When a door knob turns, this part draws the latch bolt. Take the spindle's axis as origin, X toward the bolt, Y across, Z through the door. The case leaves Z from -2.8 to 2.8 mm, with rails at Y = ±10.9 mm. A hub with 15.2 mm journals has two feet at Z from -2.7 to -0.7 mm; either one pushes rearward at X = 13 mm, about 10 mm off centre, for up to 14.5 mm. A fixed 6 mm post stands at X = 21 mm. The bolt's 3.4 mm peg is at X = 48.5 mm. A blocking dog, its nose ending at X = 45.7 mm, rises from Y = -6.1 to -3.4 mm and stands 0.9 mm behind the bolt; it must be pressed below the bolt's lower edge, at Y = -4.5 mm, before the bolt reaches it. But a bolt that is forced in from outside must meet the raised dog before it moves this part. A 3.2 mm spring at Y = 10.2 mm, Z = -1.1 mm returns the part. The pull reaches 130 N over 200,000 operations. 300,000 a year.

Hub, peg and dog all rub on it for 200,000 operations, so I stamp it from 1.2 mm DC01, case-harden it all over and zinc plate it.

It lies flat at Z = 1.5 to 2.7 mm, above the hub's feet. Two arms straddle the hub, and a slot clears the post through the full 14.5 mm. Each arm has a flange bent down beside the rail, with a lug at X = 6.5 to 13 mm that reaches into the feet's path. Either foot therefore pulls the same way. A tang on one lug holds the spring.

The peg's slot gives 1.2 mm of lost motion. In that time a 50 degree ramp on the lower edge starts pressing the dog down. When the bolt has covered its 0.9 mm, the plate has moved 2.1 mm and the dog has dropped about 2.2 mm, to Y = -5.6 mm, which is 1.1 mm below the bolt's edge. Behind the peg the slot leaves 1.1 mm, so a bolt that is forced in meets the raised dog after 0.9 mm, before it can move the plate. The peg bears at 130/(3.4 x 1.2) = 32 MPa.

The model, in OpenSCAD:

```openscad
// Pull plate.

$fn = 96;
eps = 0.01;

TURN = 65;
PLAY = 0.1;
POST_X = 21;  // the fixed post
POST_D = 6;
BARREL_X = 25.5;
SHEET = 1.2;  // case halves, pull plate and dog
BEND = 0.6;
CASE_IN = 2.8;
CASE_HALF = 10.8;
HOOK_X = 27.3;
TANG = [5, 1.6];
JOURNAL_R = 7.6;
FOOT_T = 2;
FOOT_ANGLE = 33;
// pull plate
PULL_TAIL = -2;
PULL_NECK = [-5.5, 7.6];
PULL_NOSE = 4.6;
LUG_X = 13;
LUG_L = 6.5;
FLANGE_X = 19;
CAM_ANGLE = 50;
LOST = 1.2;  // the pull plate's lost motion on the bolt
YIELD = 1.1;  // and the bolt's on the plate
BOLT_X = 46.4;
CHEEK_X = 54.2;
PEG_X = 48.5;
PEG_D = 3.4;
PIVOT = [30.4, -6.7];
NOSE_X = 45.7;
NOSE_L = 2.2;
DOG_RISE = 2.7;
SPRING_Z = -1.1;
FLANGE_Y = CASE_HALF - SHEET;
BEND_Y = FLANGE_Y - BEND;
PULL_Z = CASE_IN - PLAY - SHEET;
STROKE = LUG_X + CASE_HALF * tan(FOOT_ANGLE + TURN - 90);
DOG_Y = PIVOT.y + SHEET / 2;
FOOT_Z = PLAY - CASE_IN + FOOT_T;

low = PULL_NECK[0];
high = PULL_NECK[1];
end = CHEEK_X - YIELD - 2 * PLAY;
reach = STROKE + 0.5;
ramp = DOG_RISE / tan(CAM_ANGLE);

// corners (x, y, radius); the lower edge has the ramp that cams the dog clear
arm = [[PULL_TAIL, BEND_Y, 0.6], [POST_X, BEND_Y, 3]];
corners = [
    each arm,
    [BARREL_X - 0.5, high, 2],
    [reach + BARREL_X, high, 3],
    [BOLT_X - YIELD - 1, PULL_NOSE, 2],
    [end, PULL_NOSE, 1],
    [end, DOG_Y + 0.6, 0.6],
    [end - 1.5, DOG_Y, 2],
    [NOSE_X + 2 * PLAY + ramp, DOG_Y, 0.6],
    [NOSE_X + 2 * PLAY, DOG_Y + DOG_RISE, 0],
    [NOSE_X - NOSE_L, DOG_Y + DOG_RISE, 3],
    [PIVOT.x + 3, low, 3],
    [HOOK_X - 0.5, low, 2],
    for (i = [len(arm) - 1 : -1 : 0]) [arm[i].x, -arm[i].y, arm[i].z]
];

lost = LOST + YIELD - 2 * PLAY;  // lost motion on the bolt's peg

ys = [FLANGE_Y, CASE_HALF];
xs = [LUG_X - LUG_L, FLANGE_X];
bend_z = PULL_Z - BEND;

function xy(p) = [p.x, p.y];
function unit(v) = v / norm(v);

// points of the arc that rounds corner p between its neighbours a and b
function rounded(a, p, b, r) =
    r == 0 ? [p] :
    let (
        u = unit(a - p),
        v = unit(b - p),
        half = acos(u * v) / 2,
        centre = p + unit(u + v) * r / sin(half),
        start = p + u * r / tan(half) - centre,
        from = atan2(start.y, start.x),
        sweep = -sign(cross(u, v)) * (180 - 2 * half),
        steps = ceil($fn * abs(sweep) / 360)
    )
    [for (i = [0 : steps]) centre + r * [cos(from + sweep * i / steps), sin(from + sweep * i / steps)]];

module rounded_polygon(c) {
    n = len(c);
    polygon([
        for (i = [0 : n - 1])
            each rounded(xy(c[(i + n - 1) % n]), xy(c[i]), xy(c[(i + 1) % n]), c[i].z)
    ]);
}

module block(xs, ys, zs) {
    translate([xs[0], ys[0], zs[0]])
        cube([xs[1] - xs[0], ys[1] - ys[0], zs[1] - zs[0]]);
}

module slot(length, width) {
    hull()
        for (x = [-length / 2, length / 2])
            translate([x, 0]) circle(d = width);
}

module plate() {
    translate([0, 0, PULL_Z])
        linear_extrude(SHEET)
            difference() {
                rounded_polygon(corners);
                slot(2 * reach, 2 * (JOURNAL_R + 0.15));
                translate([POST_X, 0]) slot(2 * reach, POST_D + 0.3);
                translate([PEG_X + (LOST - YIELD) / 2, 0]) slot(lost, PEG_D + 2 * PLAY);
            }
}

// flanges that stiffen the arms, and the lugs that stand on them
module flange() {
    step = 360 / $fn;
    translate([xs[0], 0, 0])
        rotate([90, 0, 90])
            linear_extrude(xs[1] - xs[0])
                polygon([
                    [BEND_Y - eps, PULL_Z],
                    [BEND_Y - eps, PULL_Z + SHEET],
                    for (a = [90 : -step : 0])
                        [BEND_Y, bend_z] + (BEND + SHEET) * [cos(a), sin(a)],
                    [CASE_HALF, FOOT_Z + 2 * PLAY],
                    [FLANGE_Y, FOOT_Z + 2 * PLAY],
                    for (a = [0 : step : 90])
                        [BEND_Y, bend_z] + BEND * [cos(a), sin(a)]
                ]);
    block([xs[0], LUG_X], ys, [2.5 * PLAY - CASE_IN, bend_z]);
}

module tang() {
    block([LUG_X - LUG_L - TANG[0], LUG_X], ys, [SPRING_Z - TANG[1] / 2, SPRING_Z + TANG[1] / 2]);
}

union() {
    plate();
    flange();
    mirror([0, 1, 0]) flange();
    tang();
}
```
